Where one link of a welding robot turns against the next, this ring closes the seam and holds a rotary shaft seal against dust and spatter; each robot has two, so 120 are needed a year. It sits in an aluminium housing, 170 mm outside with a 148 mm bore, whose face is 6 mm from the face of the turning link, and it takes a seal of 105 × 125 × 8 mm whose lip runs on the link's flange. It carries no load beyond the seal's drag, must stay tight from a cold hall to a warm joint, and has to come out and go back when the joint is serviced.

It has to grip the housing, yet come out again unharmed. Acetal, turned from tube, allows a light press fit and won't score the turning link if they touch.

The visible flange is 169 mm across and 5.5 mm thick, which leaves 0.5 mm to the link. Behind it a plug, 4.5 mm long and 148.08 mm across, presses into the 148 mm bore.

That 0.08 mm doesn't last in the cold: acetal shrinks about 0.013 mm per kelvin more than aluminium at this diameter, so 6 K use it up. A groove in the plug therefore takes an O-ring of 1.5 mm cord, squeezed by 23%, which keeps both the seal and the grip.

The shaft seal is pressed into a 125 mm bore from the link's side and stops against a lip of 120 mm, so it can't be pushed through.

The band needs no slots to pry it out by. At service the link is drawn off together with the joint's reducer, whose 147 mm flange passes through the bore and pushes the band out squarely by its back. Before the flange gets there, the reducer's 115 mm body runs into the seal's 105 mm lip and crushes it, so the band goes back with a new seal each time.

CAD program (CadQuery, mm):

```python
"""Large band."""

import cadquery as cq

LEAD = 0.5  # lead-in chamfer
CORD_GROOVE = 2
CORD_DEPTH = 1.15

d = 170
seam = 6
seal = (105, 125, 8)
gear_d = 147

_, outside, width = seal
plug, back = gear_d + 1.08, width + 2.5

band = (
    cq.Workplane("XY", origin=(0, 0, LEAD))
    .circle((d - 1) / 2)
    .extrude(seam - LEAD)
    .faces(">Z")
    .workplane()
    .circle(plug / 2)
    .extrude(back - seam)
    .faces("<Z")
    .workplane()
    .cboreHole(outside - 5, outside, width + 1 - LEAD)
)
band = band.faces("<Z").edges().chamfer(LEAD)
band = band.faces(">Z").edges(cq.selectors.RadiusNthSelector(-1)).chamfer(LEAD)

# the O-ring seals the band, and grips when the plastic shrinks in the cold
groove = (
    cq.Workplane("XY", origin=(0, 0, seam + 1))
    .circle(d / 2)
    .circle((gear_d + 1 - 2 * CORD_DEPTH) / 2)
    .extrude(CORD_GROOVE)
)

result = band.cut(groove)
```
